This is the main piece of a swivel snap hook for dog leads. It holds the ring, houses the sliding bolt and carries the strap's eye. Measure from the centre of the barrel's front mouth, along the bolt's axis.

- Bolt: a 4.4 mm pin, 24 mm long, nose 10 mm ahead when shut, sliding back 10 mm. A 2.1 mm rib rises from it, its back edge 6 mm behind the mouth when shut. The thumb tab's underside is 4.8 mm above the axis.
- Spring: 4.4 mm outside, behind the pin; it needs 7 mm when open.
- Eye: its hub lies 32.35 to 39.05 mm behind. It arrives passing 8.5 mm round and is then closed to 6.3 mm.
- Webbing: stay within 45 mm behind.

Ring bars reach 8 mm, and the ring pulls forward with 300 N. Outdoor use, bright finish, 500,000 a year.

Hook, barrel and swivel stem carry one pull, so I cast them as one piece in zinc, plated with nickel over copper. The bore is 4.7 mm, and 31 mm deep for the pin and the squeezed spring. The slot, 2.4 mm wide, ends 16 mm behind the mouth, where it stops the rib after 10 mm. The hook's tip is the other stop.

That tip blocks the bore, so the hook is cast leaning about 6 mm aside and pressed into line once the bolt is in.

The barrel is 8 mm high, which clears the tab by 0.8 mm, and 8.6 mm across, which leaves 1.95 mm of wall on each side of the bore. The hook is 7.2 mm deep at the bottom, where 300 N gives about 120 MPa.

At the rear, an 8.3 mm head passes the open hub and overlaps the closed one by 1 mm a side. The stem is 6 mm, and 7.2 mm long, for 0.5 mm of end play.

CAD program (CadQuery, mm):

```python
"""Body. The hook is set onto the bore's axis when spring and bolt are in."""

from math import hypot, radians, tan
import cadquery as cq

INSIDE_R = 0.4
BARREL_D, BARREL_L, MOUTH_CROWN = 8, 29, 1
BARREL_T = 8.6  # a little thicker across, so that the bolt can't spread the slot
COLLAR_D, COLLAR_L, COLLAR_R, FACE_DRAFT = 10.6, 3.1, 0.6, 3
STEM_D, STEM_L, NECK_R = 6, 7.2, 0.2  # stem inside the hub
HEAD_D, HEAD_L, HEAD_R = 8.3, 3.2, 0.7
BORE_D, BORE_L, DRILL_POINT = 4.7, 31, 118
SLOT_W, SLOT_R = 2.4, 0.8
ROOT_L, GAP, TIP_D, TIP_R = 17, 10, 5, 0.4
HOOK = [  # inner edge (x, z), outer edge (x, z), crest from the inner edge, thickness
    ((0, -0.3), (-14.9, -4.1), 1.1, 8.5),
    ((1.4, -7.1), (-5.7, -10.8), 2.5, 6.9),
    ((2.9, -9.1), (-2.8, -13.7), 2.6, 6.8),
    ((5.4, -10.9), (1.8, -17), 2.6, 6.8),
    ((8.9, -11.7), (8.9, -18.9), 2.6, 6.9),
    ((11.6, -10.7), (15.6, -16.4), 2.7, 6.5),
    ((13.3, -8.7), (19.7, -10.6), 2.8, 5.9),
    ((13.9, -5.4), (19.4, -2.7), 2.8, 5.4),
    ((12.9, -3.3), (15.8, 1.1), 2.6, 5.2),
    ((GAP, -TIP_D / 2), (GAP, TIP_D / 2), TIP_D / 2, TIP_D),
]
LEAN = [4.2, 2.4, 3.3, 4.3, 3.6, 3.4, 4.3, 2.5, 1]  # degrees from each section to the next
STROKE = 10
RIB_BACK = -6
COLLAR_BACK = -BARREL_L - COLLAR_L
HEAD_SEAT = COLLAR_BACK - STEM_L
HEAD_END = HEAD_SEAT - HEAD_L
SLOT_L = STROKE - RIB_BACK
POINT_SLOPE = tan(radians(90 - DRILL_POINT / 2))


def leaning(k):
    """Where section k of the hook lies as cast: each span before it is turned as by a sideways push on the tip."""
    centres = [(cq.Vector(a[0], 0, a[1]) + cq.Vector(b[0], 0, b[1])) * 0.5 for a, b, *_ in HOOK]
    place = cq.Location()
    for start, end, angle in zip(centres, centres[1:], LEAN[:k]):
        pivot = (start + end) * 0.5
        axis = (centres[-1] - pivot).cross(cq.Vector(0, 1, 0))
        place = place * cq.Location(pivot) * cq.Location(cq.Vector(0, 0, 0), axis, angle) * cq.Location(pivot * -1)
    return place


def oval(inner, outer, crest, thickness):
    """A section of the hook: two half ellipses that meet at its crest."""
    a, b = cq.Vector(inner[0], 0, inner[1]), cq.Vector(outer[0], 0, outer[1])
    middle, half = a + (b - a).normalized() * crest, cq.Vector(0, thickness / 2, 0)
    halves = []
    for end, side in ((a, half), (b, half * -1)):
        far = end * 2 - middle
        edge = cq.Edge.makeBezier([middle + side, far + side, far - side, middle - side])
        # Weights of 3, 1, 1, 3 make the curve an exact half ellipse
        adaptor = edge._geomAdaptor()
        curve = adaptor.Curve().Bezier()
        curve.SetWeight(1, 3)
        curve.SetWeight(4, 3)
        halves.append(edge)
    return cq.Wire.assembleEdges(halves)


def make_shank_and_hook(as_cast=False):
    """Head, stem, collar, barrel and hook, still solid."""
    r, crown = BARREL_D / 2, tan(radians(FACE_DRAFT))
    cone = (COLLAR_D - STEM_D) / 2 * crown
    barrel = (  # barrel, with its crowned mouth
        cq.Workplane("XY")
        .ellipseArc(MOUTH_CROWN, r, 0, 90)
        .lineTo(-BARREL_L - 1, r)
        .lineTo(-BARREL_L - 1, 0)
        .close()
        .revolve(360, (0, 0, 0), (1, 0, 0))
    )
    slope = r / (ROOT_L - MOUTH_CROWN)
    seat = cq.Plane(origin=(-MOUTH_CROWN, 0, 0), xDir=(0, 1, 0), normal=(-slope, 0, 1))
    barrel = barrel.cut(  # slanted seat for the hook's root
        cq.Workplane(seat).rect(2 * BARREL_L, 2 * BARREL_L).extrude(-BARREL_D)
    )
    thicken = cq.Matrix([[1, 0, 0, 0], [0, BARREL_T / BARREL_D, 0, 0], [0, 0, 1, 0]])
    barrel = cq.Workplane(obj=barrel.val().transformGeometry(thicken))

    profile = (  # collar, stem and head
        cq.Sketch()
        .polygon([
            (-BARREL_L, 0), (-BARREL_L, STEM_D / 2), (-BARREL_L - cone, COLLAR_D / 2), (COLLAR_BACK + cone, COLLAR_D / 2),
            (COLLAR_BACK, STEM_D / 2), (HEAD_SEAT, STEM_D / 2), (HEAD_SEAT, HEAD_D / 2),
            (HEAD_END + HEAD_D / 2 * crown, HEAD_D / 2), (HEAD_END, 0), (-BARREL_L, 0)])
        .vertices(">Y")
        .fillet(COLLAR_R)
        .reset()
    )
    for x, y, radius in ((COLLAR_BACK, STEM_D, INSIDE_R), (HEAD_SEAT, STEM_D, NECK_R), (HEAD_END, HEAD_D, HEAD_R)):
        profile = profile.vertices(cq.selectors.NearestToPointSelector((x, y / 2, 0))).fillet(radius).reset()
    shank = cq.Workplane("XY").placeSketch(profile).revolve(360, (0, 0, 0), (1, 0, 0))

    around = BARREL_T / 2 + 0.1  # holds the barrel's edge at the collar, but not the collar's own edges
    body = (
        barrel.union(shank)
        .edges(cq.selectors.BoxSelector(
            (-BARREL_L - cone, -around, -around), (-BARREL_L, around, around), boundingbox=True))
        .fillet(INSIDE_R)
    )

    # The hook flows out of the slanted seat
    reach = 1 / hypot(1 / MOUTH_CROWN, slope / r)
    root = oval((reach - MOUTH_CROWN, reach * slope), (-ROOT_L, -r), reach * hypot(1, slope), BARREL_T)
    sections = [oval(*row).moved(leaning(k)) if as_cast else oval(*row) for k, row in enumerate(HOOK)]
    hook = cq.Workplane(obj=cq.Solid.makeLoft([root, *sections]))
    return body.union(hook).faces("%PLANE").faces(">X").edges().fillet(TIP_R)


def make_bore():
    """The blind bore for bolt and spring, which ends in the drill's point."""
    return (
        cq.Workplane("XY")
        .polyline([(1, 0), (1, BORE_D / 2), (-BORE_L, BORE_D / 2), (-BORE_L - BORE_D / 2 * POINT_SLOPE, 0)])
        .close()
        .revolve(360, (0, 0, 0), (1, 0, 0))
    )


def make_slot(height=BARREL_D):
    """The slot for the bolt's rib: open at the mouth, and its end stops the stroke."""
    return (
        cq.Workplane("XY")
        .center((1 - SLOT_L) / 2, 0)
        .rect(SLOT_L + 1, SLOT_W)
        .extrude(height)
        .edges("|Z")
        .fillet(SLOT_R)
    )


as_cast = False

result = make_shank_and_hook(as_cast).cut(make_bore()).cut(make_slot())
```
